Give the battery pack of our robot a grip for one gloved hand. The pack weighs about 6 kg and is pulled straight up out of a tight well, sometimes with a jerk, so count on three times its weight.

Datum is the inside floor level of the hull on which the pack's sheet case stands.
- The case's two side walls are 2 mm thick and stand 135 mm apart inside.
- Each has an ear with a 5.5 mm hole at a height of 138 mm. The holes face each other.
- The cells' tops are at 96 mm.
- A fuse holder stands on the cells, midway between the walls, up to 112 mm. It is 36 mm long from wall to wall, and lies 15 to 29 mm to one side of the line through the ears' holes.
- The pack's two leads cross the cells under that line, up to about 103 mm.
- The closed hatch leaves room up to 149 mm.

The grip also has to keep the two ears apart. It lives in a vented battery space. 100 a year.

A round bar between the ears does both jobs: it is the grip, and it braces the case. I saw it from 12 mm round bar in 6061, tap its ends in a jig and anodise it against the damp battery space.

It is 135 mm long, so it just fills the gap between the walls. An M5 thread, 12 mm deep in each end, takes a screw through each ear.

Three times 6 kg is 177 N. In the middle of the bar that makes 177 × 135 / 4 = 6.0 N m, and a 12 mm section of 170 mm³ sees 35 MPa. That is far below what 6061-T6 bears, so steel would only add weight.

The diameter also suits the space. It leaves 36 mm for fingers above the cells and 5 mm below the hatch. Over the leads about 29 mm remain, and over the fuse holder only 20 mm, so the fingers reach under the bar from the side away from the holder.

The model, in OpenSCAD:

```openscad
// Battery handle, drawn upright about its own middle. In the pack it lies level, with its axis 138 mm above the hull's floor.

$fn = 96;

eps = 0.01;
PITCH = 0.8;  // M5, ISO 261 coarse
SHEET_T = 2;
BATTERY_CASE = [160, 139];
HANDLE_D = 12;

half = BATTERY_CASE[1] / 2 - SHEET_T;

// A hole going down from z = 0.
module hole(d, depth) {
    translate([0, 0, -depth])
        cylinder(d = d, h = depth + eps);
}

// Blind thread, with the core hole two pitches deeper.
module tapped(m, pitch, depth) {
    hole(m, depth);
    hole(m - pitch, depth + 2 * pitch);
}

difference() {
    cylinder(d = HANDLE_D, h = 2 * half, center = true);

    for (end = [0, 1])
        mirror([0, 0, end])
            translate([0, 0, half])
                tapped(5, PITCH, 12);
}
```
